This roof covers the tilting camera in the nose of a small quadcopter that bumps into walls and furniture. Positions in mm from the floor midway between the motors: x right, y forward, z up.

- Two upright walls carry it, with outer faces at x = ±15. Their top edges fall from z = 47.9 at y = 47.6 to z = 45 at y = 72.8.
- One M2 screw a side, along x at y = 53, z = 44, passes through the wall into a bar.
- The camera's highest point in its swing is z = 48.6, near y = 70. It also floats by about 1 mm.
- Antenna holders lie on the walls' outer faces, behind a line from (y, z) = (48.2, 41.2) to (45.6, 47.6). Only a lip at the top of each reaches further forward, to y = 46.9 at z = 47.7.
- Warm air must be able to rise out above the camera's back.
- 0 to 40 °C, dry.
- 5,000 a year.

A roof that takes bumps should give and spring back, so it is moulded in polycarbonate. The skin is a faceted vault, 1.55 mm thick measured upright and about 1.0 mm square to its steepest flanks. Its underside stays more than 2 mm above the camera's highest point, enough for the float.

Two tabs, up to 1.7 mm thick, reach down outside the walls to the screws. Both screws lie on one axis, about which the hood could tip. The skin therefore runs about half a millimetre above the walls' top edges, ahead of the screws and behind them, and stops it.

An opening from y = 49 to 61 lets warm air out. Three lengthwise ribs, 1.3 mm wide on a 4 mm pitch, guard it.

The mould opens up and down, so the tabs lean by 0.6 degrees. Only the two screw holes lie across that direction, and each needs a side core.

The model, in FreeCAD:

```python
"""Hood."""

import FreeCAD as App
import Part
from FreeCAD import Vector
from math import radians, tan

LEAD_IN = 0.3
M2_CLEAR = 2.2
CAGE_OUT = 15
HOOD_SCREW = (53, 44)
HOOD_T, TAB_OUT = 1.55, 16.7
HOOD_ROWS = [(74.4, [(4.2, 51.4), (9.3, 49.3), (12.4, 46.8), (TAB_OUT, 46.2)]),
             (61, [(4.6, 55), (9.7, 51.9), (12.4, 48.9), (TAB_OUT, 48.1)]),
             (49, [(7.8, 54.8), (10.2, 52.6), (12.4, 50.1), (TAB_OUT, 49.2)]),
             (44, [(8.3, 54.8), (10.4, 52.9), (12.4, 50.6), (TAB_OUT, 49.7)])]
HOOD_PLAN = [(0, 74.2), (4.2, 74.2), (9.3, 73.2), (10.2, 70.8), (13.4, 68.6), (14.4, 60), (TAB_OUT, 58.6), (TAB_OUT, 47.8), (12.6, 47.8), (9.4, 44.4), (4.6, 44.4), (3.2, 45.8), (0, 45.8)]
HOOD_WINDOW = [(0, 61), (5, 61), (9.4, 59), (9.4, 51.4), (7.4, 49.2), (0, 49.2)]
HOOD_RIB = [(61.6, 54.7), (51, 56), (48.4, 54.6), (48.4, 53.7), (61.6, 53.7)]
HOOD_RIB_W, HOOD_RIB_PITCH = 1.3, 4
HOOD_TAB = [(58.6, 47.8), (58.6, 45.6), (53.4, 40.2), (49.6, 41), (47.8, 47), (47.8, 48.9)]


def level(z):
    return App.Placement(Vector(0, 0, z), App.Rotation())


def side(x):
    """The plane of outlines given as (y, z)."""
    return App.Placement(Vector(x, 0, 0), App.Rotation(Vector(1, 1, 1), 120))


def across(y):
    """The plane of outlines given as (x, z); its normal points aft."""
    return App.Placement(Vector(0, y, 0), App.Rotation(Vector(1, 0, 0), 90))


def whole(half):
    """A symmetric outline from its right half."""
    return [p for p in half if p[0]] + [(-x, y) for x, y in reversed(half) if x]


def outline(plane, points):
    corners = [plane.multVec(Vector(a, b, 0)) for a, b in points]
    return Part.Face(Part.makePolygon(corners + corners[:1]))


def spread(height, angle):
    """How far a drafted wall leans over that height."""
    return height * tan(radians(angle))


def hood_vault(drop, reach=0):
    """All that lies under the hood's skin, lowered by drop."""
    sections = []
    for y, row in HOOD_ROWS:
        half = [(x, z - drop) for x, z in row[:-1]] + [(TAB_OUT + 1 + reach, row[-1][1] - drop - 0.2), (TAB_OUT + 1 + reach, 30 - reach)]
        sections.append(outline(across(y), whole(half)).OuterWire)
    return Part.makeLoft(sections, True, True)


def make_hood():
    hood = hood_vault(0).common(outline(level(35), whole(HOOD_PLAN)).extrude(Vector(0, 0, 25)))
    hood = hood.cut(hood_vault(HOOD_T, 1))

    window = outline(level(45), whole(HOOD_WINDOW)).extrude(Vector(0, 0, 15))
    window = window.makeFillet(0.6, [e for e in window.Edges if e.BoundBox.ZLength > 14])
    hood = hood.cut(window)

    ribs = [outline(side(k * HOOD_RIB_PITCH - HOOD_RIB_W / 2), HOOD_RIB).extrude(Vector(HOOD_RIB_W, 0, 0))
            for k in (-1, 0, 1)]

    tab = outline(side(CAGE_OUT - 1), HOOD_TAB).extrude(Vector(4, 0, 0))
    lean = spread(9, 0.6)
    tab = tab.common(outline(across(60), [(CAGE_OUT, 49), (CAGE_OUT + lean, 41.8), (CAGE_OUT + 2 * LEAD_IN, 40), (TAB_OUT - lean, 40), (TAB_OUT, 49)]).extrude(Vector(0, -14, 0)))

    hood = hood.multiFuse(ribs + [tab, tab.mirror(Vector(0, 0, 0), Vector(1, 0, 0))])
    hood = hood.cut(Part.makeCylinder(M2_CLEAR / 2, 2 * TAB_OUT, Vector(-TAB_OUT, *HOOD_SCREW), Vector(1, 0, 0)))
    return hood.removeSplitter()


result = make_hood()
Part.show(result)
```
